A small robot vacuum needs about 0.85 L/s at some 250 Pa from a motor that gives 0.7 N mm at 10,500 rpm, anticlockwise seen from above. Height is scarce, so the wheel has to share its height with the motor. Heights are in mm from the floor. The motor's holder is 22.8 mm across and ends at z 37.7; the 2 mm shaft ends at z 45.2. The scroll's floor is at z 25.5, its roof at z 38.2, and its wall comes no nearer than 30 mm to the axis. Air enters through a fixed neck, 39.2 mm outside diameter, that ends at z 37.0 inside a recess of 43.1 mm bore. A guard over the inlet has a 5.8 mm hole on the axis. Fine dust gets through. 200,000 a year.

To share the motor's height, the wheel is a bell: its hub sits on the shaft above, and its wall drops round the holder, with at least 1.2 mm of clearance, to a disc near the scroll's floor. Fourteen vanes, 1.2 mm thick and leaning back from the rotation, run out to nearly 25 mm radius, where the speed is π × 0.05 × 175 = 27 m/s.

A shroud ring joins the vanes' upper ends. On it a thin ring rises round the fixed neck with a 0.4 mm gap and keeps air from leaking back to the inlet.

The disc ends at 19 mm radius and the shroud starts at 20, so the two mould halves pass each other and no slide is needed. PP is light and tough. The gate is in the middle of the hub, which helps the balance. The 1.94 mm bore is blind, so pressing the wheel home on the shaft's end sets its height.

CAD program (build123d, mm):

```python
"""Impeller."""

import math
from functools import cache
from build123d import *

THIN = 1.2  # of the PP and TPE mouldings, and of ribs
DRAFT, FINE = 1, 0.6  # degrees, on walls and on bosses and bores
SHAFT_D = 2
FAN_MOTOR_Z = 36.2
FAN_TOP_Z = 45.6
IMPELLER_D, IMPELLER_DISC_D, IMPELLER_Z, IMPELLER_TOP_Z, BLADES = 50, 38, 26.5, 37.4, 14
WEAR_RING_R = 20
WEAR_RING_H = 2.2
MOTOR_SHAFT_L = 9
CUT = Mode.SUBTRACT


def tan(degrees):
    return math.tan(math.radians(degrees))


def polar(r, degrees):
    return r * math.cos(math.radians(degrees)), r * math.sin(math.radians(degrees))


def prism(sketch, z0, z1, taper=DRAFT):
    """The sketch, true to size at z0, drawn to z1 and narrowing that way by the taper."""
    solid = Solid.extrude(Pos(0, 0, z0) * sketch.face(), (0, 0, z1 - z0))
    if not taper:
        return solid
    walls = [face for face in solid.faces() if abs(face.normal_at().Z) < 0.5]
    return solid.draft(walls, Plane((0, 0, z0), z_dir=(0, 0, z1 - z0)), taper)


def turned(profile, at=(0, 0), rounded=(), radius=1):
    """A profile of (r, z) revolved about an upright axis; the corners listed are rounded."""
    with BuildPart() as part:
        with BuildSketch(Plane.XZ) as sketch:
            Polygon(*profile, align=None)
            if rounded:
                fillet([sketch.vertices().sort_by_distance(profile[k])[0] for k in rounded], radius)
        revolve(axis=Axis.Z)
    return Pos(*at) * part.solid()


def post(at, d, tip, root, taper=FINE, lead=0):
    """A boss or core pin, d across at its tip and growing toward its root, where a lead-in may flare it."""
    r, way = d / 2 + abs(root - tip) * tan(taper), math.copysign(1, tip - root)
    foot = [(r + lead, root), (r, root + way * lead)] if lead else [(r, root)]
    return turned([(0, root), *foot, (d / 2, tip), (0, tip)], at)


def bore(at, d, mouth, end, lead=0):
    """A plain hole or seat."""
    return post(at, d, end, mouth, 0, lead)


def ring_of(shape, count):
    return [Rot(0, 0, 360 * k / count) * shape for k in range(count)]


def curved_strip(inner, middle, outer, width):
    """A vane or spoke through three points given as (radius, angle)."""
    with BuildSketch() as strip:
        with BuildLine() as line:
            ThreePointArc(*[polar(*p) for p in (inner, middle, outer)])
        SlotArc(line.edge(), width)
    return strip.sketch


IMPELLER_HUB, IMPELLER_PASSING, FAN_SHAFT_TOP = (FAN_MOTOR_Z + 2.2, FAN_TOP_Z - 2.2), 3, FAN_MOTOR_Z + MOTOR_SHAFT_L


@cache
def make_impeller():
    r, disc_r, z, top, (hub_z, hub_top) = IMPELLER_D / 2, IMPELLER_DISC_D / 2, IMPELLER_Z, IMPELLER_TOP_Z, IMPELLER_HUB
    vane = curved_strip((16, 0), (20, -8), (r - 0.8, -21), THIN)
    eye = post((0, 0), 2 * disc_r + 0.4, z, top, IMPELLER_PASSING)  # a vane tapers up inside it, and down outside
    on_disc, under_ring = prism(vane, z + THIN, top - THIN) & eye, prism(vane, top - THIN, z + THIN) - eye
    with BuildPart() as impeller:
        dome = [(disc_r - 0.1, z), (disc_r, z + THIN), (14, z + THIN), (13.7, hub_z + 0.9), (2.4, hub_top - 1.4), (2.3, FAN_SHAFT_TOP + 1)]
        add(turned([(0, hub_z), (2.3, hub_z), (2.4, hub_top - 2.6), (12.5, hub_z), (12.8, z), *dome, (0, FAN_SHAFT_TOP + 1)]))
        ring_r, ring_top = WEAR_RING_R, top + WEAR_RING_H
        add(turned([(ring_r, top - THIN), (r, top - THIN), (r - 0.1, top), (ring_r + 1.15, top), (ring_r + 1.1, ring_top), (ring_r + 0.05, ring_top)]))  # shroud and wear ring
        add(ring_of(on_disc.fuse(under_ring), BLADES))
        add(bore((0, 0), SHAFT_D - 0.06, hub_z, FAN_SHAFT_TOP, 0.25), mode=CUT)  # blind: it stops on the shaft's end
    return impeller.part


result = make_impeller()
```
